Two service openings in the stern of an outdoor robot are closed by flat steel covers. Each joint must keep out dust and splashing water, and seal again after the cover has been off.

- Opening: 100 x 42 mm, corners of 6 mm radius.
- Cover: 130 x 80 mm, corners of 4 mm radius, centred on it.
- Six M5 screws at x 0 and ±57, y ±32 mm from the middle. Each passes through a steel washer, 12 mm across and 1.6 thick, on which the cover is drawn down. The tapped holes go right through the 5 mm stern, and a bonded seal lies under each screw's head.
- The faces are painted sheet steel, not machined.
- Sun, mud, frost. 120 a year.

The washers fix the closed gap at 1.6 mm, so the sheet's thickness decides the squeeze. Two millimetres gives 20 %, enough to follow painted sheet, and the washers prevent anyone from crushing it. EPDM stands sun and frost and springs back when the cover is refitted.

The outline follows the cover and the inside follows the opening, which leaves a band 15 to 19 mm wide. The holes are 12 mm, to take the washers. At least 5 mm of rubber remains between each hole and the opening, but only 2 mm between each hole and the outer edge. Water that reaches a screw can follow its thread through the stern, past the gasket. The bonded seal under the head keeps it out from above, and those 2 mm from the side, so neither may be left out or damaged.

At this number it is cut from flat sheet straight from the drawing, with no punch to pay for.

The part in build123d (millimetres):

```python
"""Cover gasket."""

from build123d import *

GASKET_T = 2
COVER_STOP = (6.4, 12)
COVER_W = 130
COVER_H = 80
COVER_OPENING = (100, 42)
COVER_SCREWS = [(x, y) for x in (-57, 0, 57) for y in (-32, 32)]
width = COVER_W
length = COVER_H
thickness = GASKET_T
corner = 4
holes = [(COVER_STOP[1], COVER_SCREWS)]
opening = COVER_OPENING

with BuildPart() as part:
    with BuildSketch():
        RectangleRounded(width, length, corner)
        if opening:
            RectangleRounded(*opening, 6, mode=Mode.SUBTRACT)
        for diameter, places in holes:
            with Locations(*places):
                Circle(diameter / 2, mode=Mode.SUBTRACT)
    extrude(amount=thickness)

result = part.part
```
